Two flat steel arms, 24 mm wide, let a drying tool swing sideways behind our floor robot. Each arm passes between a plate below it and a keeper above it, and would grind on both. We need a sliding surface for each face, so four per machine and 800 a year.

Datum: the arm's pivot. The arm swings ±20°. The keeper's rear edge is 89 mm from the pivot, and the plate ends 1 mm further on. The gap below the arm is 1.15 mm, the gap above it 1.21.

The arm presses with about 110 N, upward when the tool works and downward when it is lifted. It moves slowly, in water, detergent and grit. Fitters should be able to renew the surface cheaply.

The gaps leave room for little more than a millimetre, so this is a strip of 1 mm PET sheet, glued on. Before glue it leaves 0.15 mm of play below the arm and 0.21 above. A glue line of 0.1 mm takes that down to 0.05 and 0.11, so the glue must be pressed out no thicker. PET takes up little water, so it will not swell and jam the arm.

The further from the pivot, the lower the force, so the strip lies against the keeper's rear edge: 12 mm wide, with its middle 83 mm out. At the strip's outer edge, 89 mm out, the arm's centre moves 89 × tan 20° = 32.4 mm to each side, and half its width adds 12 / cos 20° = 12.8. That is 45.2 mm, so a length of 90 covers the swing but for 0.2 mm at the outer corners, which does no harm.

Under the arm 24 × 12 mm is in contact, and 110 N gives 0.4 MPa, which is low for PET.

A plain rectangle without holes is cut from sheet, and fits above and below, left and right.

The model, in CadQuery:

```python
"""Wear strip. The origin is the middle of its lower face, 83 mm from the arm's pivot; y points away from the pivot."""

import cadquery as cq

WEAR_STRIP = (90, 12, 1)

result = cq.Workplane("XY").box(*WEAR_STRIP, centered=(True, True, False))
```
